At the end of a robot's wrist, this part carries the tool on an ISO 9409-1-50-4-M6 face, 48 mm from the face where it meets the last joint, and houses a 61 mm round circuit board with four M2.5 screws on a 46 mm circle and an M8 panel socket that looks out sideways 25 mm from the joint's face. The joint offers a 68 mm spigot 10 mm long with 16 radial M3 threads, 4.5 mm from the face and the first 11.25° from a hole for a 3 mm dowel at 36.75 mm radius; a rubber ring covers those screws on a seat 79 mm across and 8.7 mm wide. Peak torque is 36 N m in any direction, splashes and dust occur, and 500 are needed a year.

Nearly every surface here is round about one axis, so I turn it from 6061 and then drill and mill the rest. Anodising protects the bare tool face.

The joint end is a bore over the spigot, with countersunk holes and a 79 mm land for the ring. Behind it, a 67 mm room takes the board. The floor between room and tool face is 15 mm thick outside its 38 mm recess: the M6 holes are 13 mm deep with their tap run-out, so they stay blind and keep dirt out. If 36 N m tips the tool along a diagonal of the screws, which is the worst direction, a single M6 takes 36 / 0.05 = 720 N, which is little for 10 mm of thread.

The board's screws reach past the depth where the M6 holes end. I therefore turn them 22.5° from the tool threads, which leaves about 5 mm of metal between them. A milled flat gives the M8 socket a square seat on a wall 4.5 mm thick.

The part in CadQuery (millimetres):

```python
"""Tool flange."""

import math
import cadquery as cq

FLANGE_REACH = 105
LAND, COLLAR, SEAM_GAP, SPIGOT = 8.7, 2.2, 0.6, 10
SEAM = COLLAR + SEAM_GAP
PORT_DEPTH = SPIGOT + 0.5
SEAM_SCREW_AT = 4.5
SEAM_HOLE_D = 3.2
SEAM_SINK_D = 6.4
DOWEL_D = 3
DOWEL_DEPTH = 4
LEAD_IN = 0.5
PORT_Z, LAND_D, SPIGOT_D, SEAM_SCREWS = 54.2, 79, 68, 16
POST_PCD = 46
FLANGE_LENGTH = FLANGE_REACH - PORT_Z - SEAM
FLANGE_D, FLANGE_SEAM_Z = 82, -17
FLANGE_ROOM_D, FLANGE_FLOOR, FLANGE_RELIEF_D, FLANGE_RELIEF_Z = 67, -33, 38, -38.5
BOSS_D, BOSS_HEIGHT, TOOL_PCD, TOOL_THREAD, TOOL_PILOT_D, TOOL_PILOT_DEPTH, TOOL_PIN_D = 63, 7.5, 50, 10, 31.5, 6, 6  # ISO 9409-1-50-4-M6
TOOL_SOCKET_Z, TOOL_SOCKET_FLAT, TOOL_SOCKET_PAD = -25, 38, (20, 14)
TOOL_BOARD_SCREWS_AT = 22.5
PITCH = {2: 0.4, 2.5: 0.45, 3: 0.5, 4: 0.7, 5: 0.8, 6: 1, 8: 1.25}


def spaced(count, start=None):
    """Even angles, half a step off +x unless the first is given."""
    return [(180 / count if start is None else start) + k * 360 / count for k in range(count)]


def bolt_circle(d, count, start=None):
    return [(d / 2 * math.cos(math.radians(a)), d / 2 * math.sin(math.radians(a))) for a in spaced(count, start)]


def chamfered(corners):
    """Corners (r, z), or (r, z, chamfer), as plain points."""
    points = []
    for k, (r, z, *size) in enumerate(corners):
        if not size:
            points.append((r, z))
            continue
        for other in (corners[k - 1], corners[(k + 1) % len(corners)]):
            far = math.dist((r, z), other[:2])
            points.append((r + (other[0] - r) * size[0] / far, z + (other[1] - z) * size[0] / far))
    return points


def tap_drill(size, depth):
    """Diameter and depth of the hole under a thread."""
    return size - PITCH[size], depth + 3 * PITCH[size]


def tap(part, face, places, size, depth):
    part = part.copyWorkplane(face).pushPoints(places).hole(size, depth)
    return part.copyWorkplane(face).pushPoints(places).hole(*tap_drill(size, depth))


TOOL_SCREWS = bolt_circle(TOOL_PCD, 4)
TOOL_BOARD_SCREWS = bolt_circle(POST_PCD, 4, TOOL_BOARD_SCREWS_AT)


def tool_flange_section():
    """Outside from the port's face to the tool face, and inside on back."""
    face = -FLANGE_LENGTH
    bore, room = SPIGOT_D / 2, FLANGE_ROOM_D / 2
    return [(LAND_D / 2, 0), (LAND_D / 2, -LAND), (FLANGE_D / 2, -LAND, 0.6), (FLANGE_D / 2, face + BOSS_HEIGHT, 0.8), (BOSS_D / 2, face + BOSS_HEIGHT), (BOSS_D / 2, face, LEAD_IN),
            (TOOL_PILOT_D / 2, face, LEAD_IN), (TOOL_PILOT_D / 2, face + TOOL_PILOT_DEPTH), (0, face + TOOL_PILOT_DEPTH), (0, FLANGE_RELIEF_Z), (FLANGE_RELIEF_D / 2, FLANGE_RELIEF_Z),
            (FLANGE_RELIEF_D / 2, FLANGE_FLOOR), (room, FLANGE_FLOOR), (room, -PORT_DEPTH), (bore, -PORT_DEPTH), (bore, 0, LEAD_IN)]


flange = cq.Workplane("XZ").polyline(chamfered(tool_flange_section())).close().revolve(360, (0, 0, 0), (0, 1, 0))

# groove around the outside
groove = (
    cq.Workplane("XY", origin=(0, 0, FLANGE_SEAM_Z - 0.5))
    .circle(FLANGE_D / 2 + 1)
    .circle(FLANGE_D / 2 - 0.4)
    .extrude(0.5)
)
flange = flange.cut(groove)

# the dowel's hole and the countersunk screw holes
flange = flange.copyWorkplane(cq.Workplane("XY")).pushPoints([((LAND_D + SPIGOT_D) / 4, 0)]).hole(DOWEL_D, DOWEL_DEPTH)
land = LAND_D / 2
seam_screw = (
    cq.Workplane("XZ", origin=(0, 0, -SEAM_SCREW_AT))
    .polyline([
        (land - 6, 0),
        (land - 6, SEAM_HOLE_D / 2),
        (land - (SEAM_SINK_D - SEAM_HOLE_D) / 2, SEAM_HOLE_D / 2),
        (land + 0.1, SEAM_SINK_D / 2 + 0.1),
        (land + 0.1, 0),
    ])
    .close()
    .revolve(360, (0, 0, 0), (1, 0, 0))
)
for angle in spaced(SEAM_SCREWS):
    flange = flange.cut(seam_screw.rotate((0, 0, 0), (0, 0, 1), angle))

# tool face
tool_face = cq.Workplane(cq.Plane(origin=(0, 0, -FLANGE_LENGTH), xDir=(1, 0, 0), normal=(0, 0, -1)))
flange = tap(flange, tool_face, TOOL_SCREWS, 6, TOOL_THREAD)
flange = flange.copyWorkplane(tool_face).pushPoints([(TOOL_PCD / 2, 0)]).hole(TOOL_PIN_D, 7)

# board screws in the floor
floor = cq.Workplane("XY", origin=(0, 0, FLANGE_FLOOR))
flange = tap(flange, floor, TOOL_BOARD_SCREWS, 2.5, 5.5)

# flat and hole for the tool socket
socket_at = (-TOOL_SOCKET_FLAT, 0, TOOL_SOCKET_Z)
pad = cq.Workplane("YZ", origin=socket_at).rect(*TOOL_SOCKET_PAD).extrude(-5).edges("|X").fillet(2.5)
socket = cq.Workplane("YZ", origin=socket_at).circle(4).extrude(8)
flange = flange.cut(pad).cut(socket)

result = flange
```
